Four of these per station, 120 a year, carry a ring of steel tube that holds hydrophones inside a subsea cage. Radii are from the station's axis. Each is fixed for good to an upright pipe, 60.3 across, centred at a radius of 460. The ring is 20 mm tube on a radius of 415, and its top bears up against this part's underside, metal to metal, so that the cage's anodes protect it. A clamp jaw below, which seats on the same underside and reaches out to a radius of 429, is drawn up by two M6 screws at a radius of 396, 9 either side of the pipe's centre line. A quarter of the ring's 7 kg, doubled for swell, is 35 N. It lives in seawater.

Everything it meets lies on one flat underside, so it is a 316 plate, laser-cut and welded to the pipe.

The outer end is cut to a 30.2 radius that fits round the pipe, so the plate finds its distance from the pipe and gets a long weld across its 44 width. The arc lets it slide up the pipe and swing round it, so a jig holds its height and heading for welding. The weld runs along the top only: below, the jaw ends 0.85 from the pipe, and a bead there would keep it from seating. The plate runs in to a radius of 385, which leaves 7.7 of metal beyond the two screw holes. These are drilled to 6.6. They sit inboard of the tube because only 4.9 is free between tube and pipe, too little for a screw.

The plate is 10 thick. The 35 N load does not ask for that much. The two inner corners are rounded to 5, and the edges are tumbled, since hands work close by.

The model, in FreeCAD:

```python
"""Clamp bracket."""

import FreeCAD as App
import Part
from FreeCAD import Vector

RIB_D = 60.3
RIB_R = 460
WELD_GAP = 0.05
BRACKET_X0, BRACKET_X1, BRACKET_W, BRACKET_T = 385, 445, 44, 10
CLAMP_SCREW_X, CLAMP_SCREW_Y = 396, 9
CLEAR = {3: 3.2, 5: 5.5, 6: 6.6, 8: 9, 10: 11}
CLAMP_SCREWS = [(CLAMP_SCREW_X, -CLAMP_SCREW_Y), (CLAMP_SCREW_X, CLAMP_SCREW_Y)]

bracket = Part.makeBox(BRACKET_X1 - BRACKET_X0, BRACKET_W, BRACKET_T,
                       Vector(BRACKET_X0, -BRACKET_W / 2, 0))
corners = [e for e in bracket.Edges
           if abs(e.CenterOfMass.x - BRACKET_X0) < 1e-6
           and abs(e.CenterOfMass.z - BRACKET_T / 2) < 1e-6]
bracket = bracket.makeFillet(5, corners)

rib = Part.makeCylinder(RIB_D / 2 + WELD_GAP, BRACKET_T + 2, Vector(RIB_R, 0, -1))
holes = [Part.makeCylinder(CLEAR[6] / 2, BRACKET_T + 2, Vector(x, y, -1))
         for x, y in CLAMP_SCREWS]
bracket = bracket.cut([rib] + holes)

result = bracket
Part.show(result)
```
